- Roof over the tilting camera of a small acrobatic quadcopter. It ties the tops of two side plates together; the craft may land on it upside down.
- Side plates: each 5 mm thick, 20.2 mm apart, M3 threads in their top edges at (±12.6, 32.3) and (±12.6, 64.3) from the hub centre, y to the nose.
- Each side plate has a lip at y = 67.6 that rises 2.5 mm above the seat.
- At full tilt the 12 mm lens rises through the roof's level from y = 65 forward, on the centreline.
- Behind it, 6 mm lower, the battery deck ends at y = 26.4 in the middle. Battery wires 4 mm thick go down between the two.
- 2,000 a year, used outdoors.

Four screws on two narrow rails call for a flat plate with four ears. I rout it from 2.5 mm carbon, so its top lies flush with the side plates' lips and they take a frontal knock first. A 0.3 mm gap to the lips lets it drop into place.

Between the front ears the edge is set back to y = 62.6, which leaves the raised lens 2.4 mm. Between the rear ears it is set back to y = 31, 4.6 mm from the deck in plan, for the battery wires.

Slots and slanted gills take mass out of the middle. The outline is chamfered 0.3 mm all round, on both faces. The lower chamfer is for the battery wires between the rear ears: they have only 0.6 mm to spare there, and carbon conducts, so a sharp edge that chafes through their insulation can short the battery.

The screws are countersunk to 6.3 mm, but the ears end 2.6 mm outside the screw axes, in line with the side plates. The countersinks therefore run out at the edge and the heads are not supported all round. I accept that to keep the roof about as narrow as the bay.

The part in build123d (millimetres):

```python
"""Front plate. Roof of the camera bay. Its ears are as narrow as the side plates, so the countersinks run out at their edges."""

from build123d import *

PLATE_T = 2.5
EDGE = 0.3  # chamfer on the outline of both faces: the battery wires pass the lower one between the rear ears
M3_CLEAR = 3.2
COUNTERSINK_D = 6.3
CAMERA_GAP = 20.2  # micro camera: one of 20 lies against the side plates, one of 19 between their washers
SIDE_T = 5
RAIL_X = (CAMERA_GAP + SIDE_T) / 2
NOSE_Y = 64.3
CAGE_Y = 32.3
LIP_Y = 67.6
STEP_PLAY = 0.3  # between the front plate and the side plates' lips
FRONT_OUTLINE = [(7, 62.6, 2), (10.4, LIP_Y - STEP_PLAY, 0.5), (15.1, LIP_Y - STEP_PLAY, 0.5), (15.3, 62.8, 6), (14.1, 57.4, 6),
                 (14.1, 37.5, 4), (15.3, 34.5, 4), (15.1, 29.2, 1.2), (10.2, 29.2, 2), (7.6, 31, 2.5)]
FRONT_SLOTS = [[(2.9, 59.3, 1.1), (5.2, 59.3, 1.1), (5.2, 51.9, 1), (3.3, 51.9, 1), (2.4, 54.4, 2)],
               [(1.6, 44.1, 1.1), (3.9, 44.1, 1.1), (4.5, 37, 0.8), (6, 35.7, 0.8), (4.6, 34.3, 0.8), (2.4, 35.4, 1)]]
GILL_X, GILL_Y, GILL_PITCH = 12.3, 42.5, 7.1  # outer end of the rearmost gill
GILL_W, GILL_SLOPE = 3.3, 0.48
GILL_LENGTHS = (5.1, 4.6, 4.2)


def rounded(corners):
    """A polygon with a radius of its own at each corner."""
    if sum(a[0] * b[1] - a[1] * b[0] for a, b in zip(corners, corners[1:] + corners[:1])) < 0:
        corners = corners[::-1]
    with BuildSketch() as shape:
        Polygon(*[corner[:2] for corner in corners], align=None)
        for x, y, radius in corners:
            if radius:
                fillet(shape.vertices().sort_by_distance((x, y, 0))[0], radius)
    return shape.sketch


def across(corners):
    """The same corners on the left side, in the reverse order."""
    return [(-x, y, *rest) for x, y, *rest in reversed(corners) if x]


def whole(half):
    return half + across(half)


def pairs(windows):
    return [side for window in windows for side in (window, across(window))]


FRONT_SCREWS = whole([(RAIL_X, NOSE_Y), (RAIL_X, CAGE_Y)])


def front_plan():
    gills = []
    for k, length in enumerate(GILL_LENGTHS):
        y = GILL_Y + k * GILL_PITCH
        ends = [(GILL_X, y), (GILL_X - length, y - length * GILL_SLOPE)]
        gills.append([(x, y + GILL_W / 2, 1) for x, y in ends] + [(x, y - GILL_W / 2, 1) for x, y in reversed(ends)])
    with BuildSketch() as plan:
        add(rounded(whole(FRONT_OUTLINE)))
        for slot in pairs(FRONT_SLOTS + gills):
            add(rounded(slot), mode=Mode.SUBTRACT)
    return plan.sketch


with BuildPart() as plate:
    extrude(front_plan(), amount=PLATE_T)
    chamfer([edge for face in plate.faces().filter_by(Plane.XY) for edge in face.outer_wire().edges()], EDGE)
    with Locations(Plane.XY.offset(PLATE_T)), Locations(*FRONT_SCREWS):
        CounterSinkHole(M3_CLEAR / 2, COUNTERSINK_D / 2, counter_sink_angle=90)

result = plate.part
```
